A porcelain bushing stands in a hole in an oil-filled transformer's steel cover. This part seals the joint between the bushing's flange and the cover.

Requirements, with heights from the cover's top face:

- The cover's hole is 71 mm across.
- The flange's flat seat ends up 3 mm above the cover and is 83 mm across.
- A neck 70 to 70.5 mm across runs down from the seat into the hole, with a 1.5 mm radius at its root.
- The clamping force is only about 1.3 kN.
- The part must stay on the neck by itself while the bushing is handled.
- It must not leak at 50 kPa, with mineral oil inside and rain outside, from -30 to 100 °C.
- 50,000 a year.

Oil on one side settles the rubber: nitrile. The force is small for a ring this size, so I crown both faces. The section is 4 mm thick in the middle and 2 mm at bore and rim. At the 3 mm gap the crown is squeezed 25 percent, while the thin edges leave the rubber room to spread. A flat 4 mm ring would need more force for the same squeeze.

The free bore is 69 mm, so the ring stretches by 1 to 1.5 mm and grips the neck. Stretched but not yet squeezed, its 81 mm rim grows to about 82.3 mm, still under the 83 mm flange.

It is compression moulded in two plates. Straight 2 mm lands at bore and rim put the parting line and its flash there, away from the crowns that seal.

The model, in CadQuery:

```python
"""Flange gasket. The crown that seals on the cover is z = 0."""

import cadquery as cq

GASKET_D, GASKET_T = 81, 4  # clamped until the flange stands 3 above the cover
GASKET_EDGE = 2  # thickness at bore and rim: the crowned faces flatten under the 1.3 kN clamping force
GASKET_BORE = 69  # stretched onto the neck

bore, rim, edge = GASKET_BORE / 2, GASKET_D / 2, GASKET_EDGE / 2
gasket = (
    cq.Workplane("XZ", origin=(0, 0, GASKET_T / 2))
    .moveTo(bore, edge)
    .threePointArc(((bore + rim) / 2, GASKET_T / 2), (rim, edge))
    .lineTo(rim, -edge)
    .threePointArc(((bore + rim) / 2, -GASKET_T / 2), (bore, -edge))
    .close()
    .revolve(360, (0, 0, 0), (0, 1, 0))
)

result = gasket
```
